Carbon struts hold the mirrors of a space telescope at a fixed distance. Design the fitting that joins one end of a strut to its node.

1. The tube is carbon fibre, 20 mm outside and 17 mm inside, cut to whatever length the fitting leaves.
2. The node is a fork 20 mm wide, shared equally with a second strut's fitting. Its lugs reach 20 mm from the pin, and its floor lies 14 mm from the pin.
3. The pin is an M6 screw. The strut leans 12.7° out of the fork's plane.
4. Load along the strut: 1 kN, either way.
5. Length must change as little as possible with temperature, and the fitting must not corrode against carbon.
6. 192 a year.

Titanium settles points five and one together: it can touch carbon without corroding, and it grows about 9 µm/m a kelvin where aluminium grows 23. Grade 2 is strong enough here.

I turn the body from bar. A spigot 16.7 mm in diameter and 25 mm long goes into the tube with 0.15 mm all round for adhesive. One kilonewton over 1,300 mm² of bond is 0.8 MPa. The spigot is bored to 12 mm to save mass. A 20 mm collar, 50 mm from the pin, meets the tube's end, and a cone leads from it down to a 16 mm neck.

The eye is milled to 9.9 mm, half the fork less some play, and its flats run 28 mm from the pin to clear the lugs. Flats and hole are cut at 12.7° to the axis, so the fork stays square to its ring. Beside the 6.1 mm hole 87 mm² remain: 11.5 MPa. The flats' root, 25 mm from the pin, is worse: the slanted cut leaves 92 mm² there, all on one side of the strut's axis and centred 3.7 mm off it. Bending adds 32 MPa to the 11 MPa of direct load, 43 MPa in all, and grade 2 yields at 275 MPa. The tip ends 10 mm past the pin, above the fork's floor.

CAD program (FreeCAD, mm):

```python
"""Lower strut end."""

import FreeCAD as App
import Part
from FreeCAD import Vector
from math import asin, cos, degrees, dist, radians, sin

Z = Vector(0, 0, 1)


def polar(r, angle):
    return (r * cos(radians(angle)), r * sin(radians(angle)))


FLANGE_Z = 9
MID_RING_Z = 316
NODE_R, NODE_ANGLE, PIN_H = 240, 22.5, 22
LOWER_D = 20
STRUT_WALL = 1.5
LOWER_PINS = (MID_RING_Z - PIN_H, FLANGE_Z + PIN_H)
NECK_D, EYE_T, EYE_TIP, EYE_FLAT, EYE_ROOT, COLLAR_AT, SPIGOT_L = 16, 9.9, 10, 28, 4, 50, 25


def slab(x, w, h, t, r):
    """A block from x along X, centred on Y and Z, with round corners in XZ."""
    block = Part.makeBox(w, t, h, Vector(x, -t / 2, -h / 2))
    return block.makeFillet(r, [e for e in block.Edges if e.BoundBox.YLength > t / 2])


def turn(profile):
    """A body of revolution from a closed list of (diameter, z)."""
    points = [Vector(d / 2, 0, z) for d, z in profile]
    half = Part.Face(Part.makePolygon(points + points[:1]))
    return half.revolve(Vector(0, 0, 0), Z, 360)


def pin_to_pin(pins, r):
    return dist((r, 0, pins[0]), (*polar(r, 2 * NODE_ANGLE), pins[1]))


def eye_lean(pins):
    """The angle by which a strut leans inward from the plane of its clevis."""
    return degrees(asin(NODE_R * (1 - cos(radians(2 * NODE_ANGLE))) / pin_to_pin(pins, NODE_R)))


def strut_end_profile(d):
    spigot, end = d - 2 * STRUT_WALL - 0.3, COLLAR_AT + SPIGOT_L
    outside = [(NECK_D - 6, -EYE_TIP), (NECK_D, 3 - EYE_TIP), (NECK_D, COLLAR_AT - 12), (d, COLLAR_AT - 3), (d, COLLAR_AT), (spigot, COLLAR_AT), (spigot, end - 1), (spigot - 2, end)]
    return [(0, -EYE_TIP), *outside, (d - 8, end), (d - 8, COLLAR_AT), (0, COLLAR_AT)]


def strut_end(d, pins):
    lean = eye_lean(pins)
    cutters = [slab(x, 20, 2 * EYE_FLAT, 2 * NECK_D, EYE_ROOT) for x in (EYE_T / 2, -EYE_T / 2 - 20)]
    cutters.append(Part.makeCylinder(6.1 / 2, 2 * EYE_T, Vector(-EYE_T, 0, 0), Vector(1, 0, 0)))
    body = turn(strut_end_profile(d))
    for cutter in cutters:
        body = body.cut(cutter.rotated(Vector(0, 0, 0), Vector(0, 1, 0), lean))
    return body


def make_lower_strut_end():
    return strut_end(LOWER_D, LOWER_PINS)


result = make_lower_strut_end()
Part.show(result)
```
